This is the front half of a toy robot's left arm, by which children will carry the toy. The datum is the pivot on the body's side, with x outward and z up. The axis rises 10° outward. The arm turns in a 16.9 mm hole in a 2 mm wall at the pivot, and in a second bearing of that bore 24.8 mm inboard. The body parts at y = 0 too, and its halves close round the arm. Ribs 7 and 10.5 mm inboard stop it at 90° back and 120° forward. At 18 mm inboard a sprung nose of 2 mm radius should click and hold the arm.

The rear half meets it at y = 0, with 2.6 × 8 mm screws from behind at (14, 2) and (40, -46). The fist turns at (41.8, -64.7), 5.6° off plumb, on a peg with a 21 mm neck, a 26 mm head and a 14 × 1.5 mm O-ring for friction. The arm must take 90 N from any side at the knuckles, 110 mm from the pivot. Quantity: 100,000 a year.

The pull gives up to 90 × 110 = 9,900 N mm at the pivot, and that sizes the spigot. With its rear half it is a tube 16.4 mm across with a 2.5 mm wall. Its bending stress is 9,900 / 332 mm³ = 30 MPa, against about 40 MPa for ABS. The tube ends in the 2 mm inboard face of the hollow shoulder drum and loads it with up to 9,900 / (π × 8.2²) = 47 N/mm. Alone, the face would bear that at 47 × 3 / 2 × 6 / 2² = 106 MPa even over the shortest span of 3 mm to the drum's wall. So two 2 mm ribs stand behind it, in line with the tube's top and bottom, where a pull in the joint's plane loads the face most. The upper runs some 24 mm and the lower 28 mm outward from that face to the arm's outer wall. Both stand on the front wall up to the joint, so that they leave the mould; a tube carried on through the drum would not. They take the load at 47 / 2 = 24 MPa. Between them the face is worst off where rib and drum wall are both 3 mm away: there the tube pulls with 47 × 3 / 8.2 = 17.2 N/mm, which gives 17.2 × 3 / 2 × 6 / 2² = 39 MPa even if only one of the two held it. The rear half's designer is asked for the same two ribs. At their foot they are up to 2.4 mm thick, more than the drum's wall, and leave sink marks outside. A pull to front or rear bends the tube by only 90 × 29 = 2,600 N mm, which the face bears at 106 × 2,600 / 9,900 = 28 MPa. The tube reaches past the second bearing, and its end is closed so that the bearing cannot crush it. Crossed ribs in the bore carry the torque at the arm's stop, which has to be tested.

The rest is a hollow shell with 2 mm walls, injection moulded. A 20.6 mm flange behind the body's wall keeps the arm in. The click ring has fourteen teeth to the circle, with a crest on the joint plane so that it leaves the mould.

The cuff's 21.5 mm opening traps the fist's 26 mm head, and a rib squeezes the O-ring by 0.25 mm. Two screw posts stand 1.2 mm past the joint and locate the halves.

The part in CadQuery (millimetres):

```python
"""Left arm front."""

import math
import cadquery as cq

LIMB_WALL = 2
RIB_DRAFT = 0.6
PLAY, STOUT = 0.25, 1.25  # on the radius of a moulded bearing; a spigot's wall against its shell's
SCREW_D = 2.6
PILOT_D = 2.1
BOSS_D = 5.2
REGISTER = 1.2
TEETH, TOOTH_DEPTH, RING_WIDTH = 14, 0.7, 3
SHOULDER_TILT = 10
SHOULDER_GAP = 0.6
DRUM_AT, DRUM_TILT, DRUM_R, DRUM_BAND = (9, 3.5), -14, 20.2, 10.5
UPPER_ARM_AT, UPPER_ARM_TILT, ARM_R = (23, -7.6), -31.5, 11.5
ELBOW_AT, ELBOW_TILT, ELBOW_R = (36.8, -18.9), 107, 15.2  # it stands proud of the upper arm all round
WRIST_AT, FOREARM_TILT, FOREARM_LENGTH = (41.8, -64.7), 5.6, 45
CUFF = [(5.9, 19.2), (13, 18), (20, 15.4), (26.5, ARM_R + 0.2)]  # (up from the wrist, r)
CUFF_RIB = (5.6, 7, 36, 1.7)  # width, from, to, height
ARM_SCREWS = [(14, 2), (40, -46)]
SPIGOT_R, SPIGOT_LENGTH, SHOULDER_FLANGE_R, SHOULDER_RING_R = 8.2, 27, 10.3, 10.5
SHOULDER_FLANGE_U = -4.3
SHOULDER_LUG_U = -8.1
SHOULDER_RING_U = -18
SPIGOT_BRACE, SPIGOT_BRACE_U = (18.5, 2.2), -5  # crossed ribs in the bore carry the torque when the arm is forced against its stop
DRUM_RIB, DRUM_RIB_U, DRUM_RIB_OFF = (34, 2), 19, 7  # ribs in line with the spigot's top and bottom carry its bending through the drum; the arm's walls cut them to length
SHOULDER_LUG = (6.5, 13, 8.4)
WRIST_R = 10.5
WRIST_PEG_R = 7
WRIST_RING_V = 5.5
WRIST_CORD = 1.5
WRIST_SQUEEZE = 0.25


def tan(degrees):
    return math.tan(math.radians(degrees))


def seam(at=(0, 0), angle=0):
    """A workplane in the seam, whose x runs at that angle to the world's and whose normal points to the front."""
    a = math.radians(angle)
    return cq.Workplane(cq.Plane((at[0], 0, at[1]), (math.cos(a), 0, math.sin(a)), (0, -1, 0)))


def turned(profile, at=(0, 0), angle=0):
    """A profile of (along, r), revolved about an axis that lies in the seam, at that angle to x."""
    return seam(at, angle).polyline(profile).close().revolve(360, (0, 0, 0), (1, 0, 0))


def on_shoulder(body):
    """Tilts a body made along x to the shoulder's axis."""
    return body.rotate((0, 0, 0), (0, 1, 0), -SHOULDER_TILT)


def peg(at, y0, y1, d, draft=-RIB_DRAFT):
    """A round post or hole from y0 forward to y1, d across at y0."""
    length = y0 - y1
    cone = cq.Solid.makeCone(d / 2, d / 2 - length * tan(draft), length, cq.Vector(at[0], y0, at[1]), cq.Vector(0, -1, 0))
    return cq.Workplane(obj=cone)


def rib(size, depth, draft, at=(0, 0)):
    """A straight rib of that size at the seam, which widens towards the front."""
    growth = 2 * depth * tan(draft)
    return (
        cq.Workplane("ZX", origin=(at[0], -depth, at[1]))
        .rect(size[1] + growth, size[0] + growth)
        .extrude(depth, taper=draft)
    )


def depth_at(body, at):
    """The y at which the body ends in front."""
    line = cq.Edge.makeLine(cq.Vector(at[0], -100, at[1]), cq.Vector(at[0], 100, at[1]))
    return min(v.Y for v in line.intersect(body.val()).Vertices())


def pilot(at, top, floor):
    """The blind hole for a screw, with a lead-in."""
    return peg(at, top, floor, PILOT_D, RIB_DRAFT).union(peg(at, top, top - 0.5, SCREW_D + 0.2, 40))


def click_ring(r):
    """A ring of shallow teeth about x. A crest lies on the seam, so both halves leave their moulds."""
    star = [
        ((r - TOOTH_DEPTH * (k % 2)) * math.sin(k * math.pi / TEETH), (r - TOOTH_DEPTH * (k % 2)) * math.cos(k * math.pi / TEETH))
        for k in range(2 * TEETH)
    ]
    wide, narrow = RING_WIDTH / 2 + 0.35 * r / 10, RING_WIDTH / 2 - 0.35 * r / 10
    return (
        cq.Workplane("YZ", origin=(-4, 0, 0))
        .polyline(star)
        .close()
        .extrude(8)
        .intersect(turned([(-wide, 0), (-narrow, r + 1), (narrow, r + 1), (wide, 0)]))
    )


def forearm(inset, cuff=0):
    """Tube, flared cuff and end ring, drawn as (up from the wrist, r). Inside, a ring rib bears on the wrist's O-ring."""
    flare = [(v, r + cuff - inset * 1.05) for v, r in CUFF]
    tube, widest = flare[-1][1], flare[0][1]
    profile = seam(WRIST_AT, 90 + FOREARM_TILT).moveTo(inset - 0.6, 0)
    if inset == LIMB_WALL:
        seat = WRIST_PEG_R + WRIST_CORD - WRIST_SQUEEZE
        flare[0] = (WRIST_RING_V + 1.1, widest - 0.3)
        profile = (
            profile.lineTo(inset + 0.3, widest - 2)
            .lineTo(WRIST_RING_V - 1.1, widest)
            .lineTo(WRIST_RING_V - 0.65, seat)
            .lineTo(WRIST_RING_V + 0.65, seat)
        )
    elif inset or cuff:
        profile = profile.lineTo(inset + 0.3, widest - 2.6).lineTo(inset + 2.8, widest)
    else:
        profile = profile.lineTo(0.3, widest - 3.6).radiusArc((4.3, widest), 3.9).lineTo(5.1, widest - 0.6)
    return (
        profile.lineTo(*flare[0])
        .spline(flare[1:], includeCurrent=True)
        .lineTo(FOREARM_LENGTH, tube)
        .lineTo(FOREARM_LENGTH, 0)
        .close()
        .revolve(360, (0, 0, 0), (1, 0, 0))
    )


def elbow(inset):
    """A ball, cut off below where the forearm leaves it."""
    r, cut = ELBOW_R - inset, inset - 4.5
    profile = (
        cq.Sketch()
        .circle(r)
        .polygon([(cut - 2.5, 0), (cut + 0.5, 20), (20, 20), (20, 0), (cut - 2.5, 0)], mode="i")
        .vertices(">Y")
        .fillet(2.6 - inset)
    )
    return seam(ELBOW_AT, ELBOW_TILT).placeSketch(profile).revolve(360, (0, 0, 0), (1, 0, 0))


def arm_form(inset):
    """The left arm: shoulder drum, upper arm, elbow, forearm and the spigot that runs in the body."""
    r, band, slant = DRUM_R - inset, DRUM_BAND, inset * 0.35
    drum = [
        (inset - band - 0.5, 0),
        (inset - band, r - band + 0.3 + 1.8 * slant),
        (slant, r),
        (band - 1.6 * slant, r),
        (2 * band - 0.2 - inset, 1.6),
        (2 * band - 0.1 - inset, 0),
    ]
    upper_arm = [(-8, 0), (-8, ARM_R - inset), (18, ARM_R - inset), (18, 0)]
    outside = on_shoulder(
        cq.Workplane(cq.Plane((SHOULDER_GAP + inset, 0, 0), (0, 0, 1), (1, tan(1), 0))).rect(300, 300).extrude(300)
    )
    spigot_r = SPIGOT_R - inset * STOUT
    spigot = [(inset - SPIGOT_LENGTH - 0.4, 0), (inset - SPIGOT_LENGTH, spigot_r), (6, spigot_r), (6, 0)]
    return (
        turned(drum, DRUM_AT, DRUM_TILT)
        .union(turned(upper_arm, UPPER_ARM_AT, UPPER_ARM_TILT))
        .union(elbow(inset))
        .union(forearm(inset))
        .intersect(outside)
        .union(turned(spigot, angle=SHOULDER_TILT))  # its end is closed, so that the inner bearing cannot crush it
    )


def wrist_hole():
    r = WRIST_R + PLAY
    return turned([(-3, 0), (-3, r), (0.5, r), (0.5 + r / 2.5, 0)], WRIST_AT, FOREARM_TILT - 90)


def make_arm():
    u, (width, start, end, height), (lug_width, reach, lug_length) = SHOULDER_FLANGE_U, CUFF_RIB, SHOULDER_LUG
    room = arm_form(LIMB_WALL)

    flange = turned([
        (u - 1.2, 0),
        (u - 1.2, SPIGOT_R - 1),
        (u - 0.9, SHOULDER_FLANGE_R),
        (u + 0.9, SHOULDER_FLANGE_R),
        (u + 1.2, SPIGOT_R - 1),
        (u + 1.2, 0),
    ])
    ring = click_ring(SHOULDER_RING_R).translate((SHOULDER_RING_U, 0, 0))
    lug = (
        cq.Workplane("XZ", origin=(SHOULDER_LUG_U, 0, -reach / 2))
        .placeSketch(cq.Sketch().rect(lug_length, reach).vertices().fillet(0.8))
        .extrude(lug_width / 2, taper=1)
    )
    cuff_rib = (
        seam(WRIST_AT, FOREARM_TILT)
        .workplane(offset=8)
        .center(0, (start + end) / 2)
        .slot2D(end - start, width, 90)
        .extrude(16, taper=2)
        .intersect(forearm(0, height))
    )
    front = cq.Workplane("XY").box(400, 100, 600).translate((0, -50, 0))
    arm = (
        arm_form(0)
        .union(on_shoulder(flange))
        .union(on_shoulder(ring))
        .union(on_shoulder(lug))
        .union(cuff_rib)
        .intersect(front)
        .cut(room)
    )

    braces = [
        rib(SPIGOT_BRACE, SPIGOT_R, 1).rotate((0, 0, 0), (0, 1, 0), turn).translate((SPIGOT_BRACE_U, 0, 0))
        for turn in (45, -45)
    ]
    ribs = [rib(DRUM_RIB, DRUM_R, RIB_DRAFT, (DRUM_RIB_U, s * DRUM_RIB_OFF)) for s in (1, -1)]
    bosses = [peg(at, REGISTER, -25, BOSS_D) for at in ARM_SCREWS]
    within = arm_form(LIMB_WALL / 2)
    for inner in (*bosses, *map(on_shoulder, braces), *map(on_shoulder, ribs)):
        arm = arm.union(inner.intersect(within))

    for at in ARM_SCREWS:
        arm = arm.cut(pilot(at, REGISTER, depth_at(room, at) - 0.1))
    return arm.cut(wrist_hole())


result = make_arm()
```
